The right forearm and hand of a tray-carrying robot need a cover. x is from the robot's middle (right is negative), y from its wheel axle (forward is negative), z from the floor.

- Inside: a steel tube, x −178 to −158, z 769 to 799, from the elbow to y = −272. M3 threads in its underside at y = −50 and −200.
- Tray screws with 9 mm washers enter the tube from below, through 10 mm holes at y = −115 and −250; the cover's holes need 1 mm more all round.
- A tray plate and a lid lie on the tube's top.
- Ultrasonic sensor in the hand's front, centred at x = −156, z = 781: two 16 mm transducers 24 mm apart, on a body 44 mm wide and 18 mm deep.
- A floor sensor on the tube's inboard side, 9 mm thick; its 6 mm lens looks forward and down, 35° from the vertical. The beam crosses the cover's floor at x = −153.5, y = −241, and needs a 12 mm hole there.
- The upper arm's cover starts at y = 2.
- Wiped daily; no tray load. 150 a year.

The plate and lid close the top, so the cover can be a trough pushed up from below. I vacuum-form it in 2.5 mm ABS with 3° of draft and trim it along the top, 0.4 mm below the tube's upper face, so that the tray plate rests on steel and never on plastic. Its floor lies against the tube's underside, where two M3 screws hold it.

Width follows the contents. Behind, 40 mm is enough for the tube. The hand has to take the 44 mm sensor body and the floor sensor beside the tube, so it widens inboard to 64 mm, blended with 80 mm radii. The front reaches y = −305, which leaves the 18 mm deep sensor clear of the tube's end.

Holes in the floor serve the two fixing screws, the driver for the tray screws and the floor sensor's beam. The tray can thus be taken off with the cover in place. The rear end is open and stops 1 mm short of the upper arm's cover.

The model, in CadQuery:

```python
"""Right forearm."""

import math
import cadquery as cq

DRAFT = 3  # of all vacuum-formed shells
PAST = 25  # a forming tool runs on this far past the trim line
FOREARM_PLAY = 0.4
SIDES = (1, -1)  # the robot's left, then its right
CLEAR = {3: 3.4, 4: 4.5, 5: 5.5, 6: 6.6, 8: 9}
WALL = 2.5
SONAR_PITCH = 24
SONAR_D = 16
TUBE_W = 20
TUBE_H = 30
ARM_X = 168
FOREARM_Z = 769
FOREARM_TOP = FOREARM_Z + TUBE_H
FOREARM_PLAN = [(188, -305), (124, -305), (124, -225), (148, -90)]  # x, y of the rim
FOREARM_END = 1
FOREARM_SCREW_Y = (-50, -200)
HAND_X = 156
HAND_Z = 781
DROP = (24, 16, 9)
DROP_Y = -230
DROP_TILT = 35
DROP_WINDOW = 12
TRAY_SCREW_Y = (-115, -250)


def tan(degrees):
    return math.tan(math.radians(degrees))


def drill(plane, d, points, depth=6):
    """Cutters for a hole at each point, through the shell at the plane."""
    return cq.Workplane(plane).pushPoints(points).circle(d / 2).extrude(depth, both=True)


def inset(points, by):
    """The polygon with each side moved inward."""
    way = math.copysign(1, sum(a[0] * b[1] - a[1] * b[0] for a, b in zip(points, points[1:] + points[:1])))
    moved = []
    for a, b, c in zip(points[-1:] + points[:-1], points, points[1:] + points[:1]):
        u, v = (cq.Vector(0, 0, way).cross(cq.Vector(*q) - cq.Vector(*p)).normalized() for p, q in ((a, b), (b, c)))
        moved.append((cq.Vector(*b) + (u + v) * (by / (1 + u.dot(v)))).toTuple()[:2])
    return moved


HAND_PLACE = cq.Plane(
    origin=(HAND_X, FOREARM_PLAN[0][1] + (FOREARM_TOP - HAND_Z) * tan(DRAFT), HAND_Z),
    xDir=(1, 0, 0),
    normal=(0, -1, -tan(DRAFT)),
)


def forearm_body(depth=0):
    """The left forearm and hand, less depth; it runs on past the rim and the elbow."""
    end = FOREARM_END + 50 + depth
    plan = inset(FOREARM_PLAN + [(FOREARM_PLAN[-1][0], end), (FOREARM_PLAN[0][0], end)], depth - PAST * tan(DRAFT))
    height = PAST + TUBE_H + WALL - depth
    foot = inset(plan, height * tan(DRAFT))
    bottom = FOREARM_Z - WALL + depth
    arm = (
        cq.Workplane("XY", origin=(0, 0, bottom))
        .polyline(foot).close()
        .workplane(offset=height)
        .polyline(plan).close()
        .loft(ruled=True)
    )
    for k, r in enumerate((10 - depth, 10 - depth, 80 - depth, 80 + depth)):
        middle = ((plan[k][0] + foot[k][0]) / 2, (plan[k][1] + foot[k][1]) / 2, bottom + height / 2)
        arm = arm.edges(cq.selectors.NearestToPointSelector(middle)).fillet(r)
    return arm.faces("<Z").edges().filter(lambda e: e.Center().y < FOREARM_END + 20).fillet(6 - depth)


def make_left_forearm():
    below = cq.Plane(origin=(0, 0, FOREARM_Z - WALL))
    beam = (ARM_X - (TUBE_W + DROP[2]) / 2, DROP_Y - (TUBE_H + WALL) / 2 * tan(DROP_TILT))
    return (
        cq.Workplane("XY", origin=(100, -330, FOREARM_Z - 10))
        .box(120, 330 + FOREARM_END, 10 + TUBE_H - FOREARM_PLAY, centered=False)
        .intersect(forearm_body())
        .cut(forearm_body(WALL))
        .cut(drill(HAND_PLACE, SONAR_D + 0.25, [(s * SONAR_PITCH / 2, 0) for s in SIDES]))
        .cut(drill(below, CLEAR[3], [(ARM_X, y) for y in FOREARM_SCREW_Y]))
        .cut(drill(below, 12, [(ARM_X, y) for y in TRAY_SCREW_Y]))
        .cut(drill(below, DROP_WINDOW, [beam]))
    )


part = make_left_forearm()

result = part.mirror("YZ")
```
